Design the layer that separates a transformer's soldered lead joints from the winding beneath them. One lies on each rounded end of the coil, so 10,000 are needed a year.

Measure from the coil's centre: x outward, y across, z up.

- It is stuck to a paper cover 0.3 mm thick. The cover's face is an arc of 116.1 mm radius, with its crown at x = 55.6 mm. The arc runs to y = ±26 mm, and the cover to z = ±32 mm.
- Two sleeved joints lie over it at y = ±12 mm, z = -20 to 5 mm. They leave 0.56 mm above the cover.
- Sleeved winding ends pass over it from the coil's top or bottom edge.
- Adhesive tapes hold the leads down at y = ±12 mm, z = 11 to 30 mm. Each spans 12 mm across its lead and must stick on both sides of it.
- With the cover, it helps to hold 2.5 kV for one minute.
- Class 130 insulation, dipped in varnish and baked.

Aramid paper suits class 130 and the varnish bake. The pad is a plain rectangle, cut on a steel-rule die and curved over a warm form to the cover's 116.1 mm radius, so that it lies flat against the coil.

Thickness is set from both sides. The joints leave 0.56 mm, and 0.5 mm of paper fits under them. With the cover that makes 0.8 mm, so 2.5 kV puts 2.5 / 0.8 = 3.1 kV/mm across the paper even if the joint's own sleeve is ignored. The voltage test still has to confirm it.

The lead tapes reach 12 + 6 = 18 mm from the middle. A width of 38 mm gives them about 1 mm to spare at each side, and one pad serves both leads. It also ends well inside the 26 mm where the coil's corners begin, so one curve is enough.

The height is 64 mm, the same as the cover's. Winding ends come over the coil's edges, and a shorter pad would leave part of their way with only the cover beneath.

The model, in build123d:

```python
"""Lead pad. Lies on the cover's nose, under the two splices."""

from math import degrees, sqrt
from typing import NamedTuple
from build123d import *

TONGUE = 44.4
WINDOW_H = 1.5 * TONGUE
STACK = 68  # gauged under pressure, to half a sheet
WINDOW_PLAY = 0.5  # at each end, so that the E and I stacks close on each other
LINER_T = 0.3
WRAP_H = WINDOW_H - 2 * WINDOW_PLAY
COIL_H = WRAP_H - 2 * LINER_T
TUBE_PLAY, WEDGE_GAP = 0.45, 0.5  # a flangeless tube with the EI bobbin's bore: 0.9 over the tongue, 1 over the stack
TUBE_R, TUBE_T = 0.8, 1.2
BARRIER_T = 0.6
COVER_T = 0.3
PAD_T, PAD_W = 0.5, 38
COVER_H = COIL_H - 1
LAYER_PAPER, WIRE_ENAMEL = 0.13, 0.08  # a paper between two layers, and what enamel adds to a wire's diameter
BULGE = 1.05  # layers don't lie dead flat on the coil's sides
SLEEVE_WALL = 0.4  # glass sleeving on all four winding ends
CORNER_X = STACK / 2 + WEDGE_GAP - TUBE_R
CORNER_Y = TONGUE / 2 + TUBE_PLAY - TUBE_R


class Turn(NamedTuple):
    """One face of the coil in plan: its radius round the tube's corners, and how far it bows out at both noses."""
    r: float
    bow: float

    def grown(self, by, bow=0):
        return Turn(self.r + by, self.bow + bow)

    @property
    def nose_r(self):
        return self.r + (CORNER_Y**2 + self.bow**2) / (2 * self.bow)

    def x(self, y=0):
        sag = self.nose_r - sqrt(self.nose_r**2 - y**2) if self.bow else 0
        return CORNER_X + self.r + self.bow - sag


class Winding(NamedTuple):
    inner: Turn
    bow: float
    layers: int
    turns: int
    wire: float
    bend: float  # radius of its ends' middle line: over two diameters, so that the enamel stretches less than a quarter
    volts: float
    amps: float

    @property
    def build(self):
        return BULGE * (self.layers * (self.wire + WIRE_ENAMEL) + (self.layers - 1) * LAYER_PAPER)

    @property
    def sleeve_bore(self):
        return round(self.wire + WIRE_ENAMEL, 1)

    @property
    def sleeve_d(self):
        return self.sleeve_bore + 2 * SLEEVE_WALL

    def at(self, layer):
        """The face that lies over so many layers."""
        return self.inner.grown(self.build * layer / self.layers, self.bow * layer / self.layers)

    @property
    def outer(self):
        return self.at(self.layers)


BORE = Turn(TUBE_R, 0)
PRIMARY = Winding(BORE.grown(TUBE_T), bow=1, layers=5, turns=205, wire=1.29, bend=3, volts=220, amps=4.4)  # 16 AWG
SECONDARY = Winding(PRIMARY.outer.grown(BARRIER_T), bow=1.5, layers=4, turns=107, wire=1.9, bend=4, volts=115, amps=8.2)
COVER = SECONDARY.outer.grown(COVER_T)

with BuildPart() as pad:
    with BuildSketch():
        with BuildLine():
            half = degrees(PAD_W / 2 / (COVER.nose_r + PAD_T / 2))
            CenterArc((COVER.x() - COVER.nose_r, 0), COVER.nose_r + PAD_T / 2, -half, 2 * half)
        trace(line_width=PAD_T)
    extrude(amount=COVER_H / 2, both=True)

result = pad.part
```
